A hydraulic ram pushes a scissor lift up from a cross tube between two arms. Design the lug that takes the ram's foot. Two lugs hold each of the two rams.

From the foot pin's axis, in the arms' own directions:

- The cross tube is 160 x 80 x 8 mm, its corners rounded to 16 mm, with its long side along the arms. Its near face is 62 mm away, its underside 15 mm below the axis and its top 65 mm above.
- The pin is 40 mm in diameter.
- At relief pressure a ram pushes with 94 kN, toward the tube and 10 to 18° downward as the lift moves.

The holes of a pair must line up. Volume: 240 a year. The lift runs two shifts in a dusty hall.

Each lug takes 47 kN. At 18° downward the line of force meets the plane of the tube's near face 20 mm below the pin's axis, just under the tube's underside at 15. A lug that only butted against that face would be levered off it. So I notch the lug round the tube's lower corner: it covers 70 mm of the near face, of which 48 lie flat between the tube's rounded corners, and runs on for 70 mm beneath.

The plate is 20 mm S355. Pressure in the pin hole is 47,000 / (20 x 40) = 59 N/mm², and on the flat of the near face 49 N/mm². The eye's radius of 45 leaves 25 mm of steel round the hole.

It is laser-cut and welded along both legs of the notch. The hole is then line-bored together with its partner's, since welding shifts the pair.

CAD program (CadQuery, mm):

```python
"""Ram foot lug."""

import cadquery as cq

TORQUE_TUBE = (160, 80, 8)
PIN_D = 40
LIFT_LUG_T = 20
LUG_R = 45
RAM_FOOT = (728, -25)
OUTER_TUBE_AT = (870, 0)

face, mid = OUTER_TUBE_AT[0] - TORQUE_TUBE[0] / 2 - RAM_FOOT[0], OUTER_TUBE_AT[1] - RAM_FOOT[1]
under = mid - TORQUE_TUBE[1] / 2

eye = cq.Workplane("XY").circle(LUG_R).extrude(LIFT_LUG_T)

result = (
    cq.Workplane("XY")
    .polyline([(0, -LUG_R), (face + 70, under - 15), (face + 70, under), (face, under), (face, mid + 30), (0, LUG_R)])
    .close()
    .extrude(LIFT_LUG_T)
    .union(eye)
    .faces(">Z")
    .workplane(origin=(0, 0, 0))
    .hole(PIN_D)
)
```
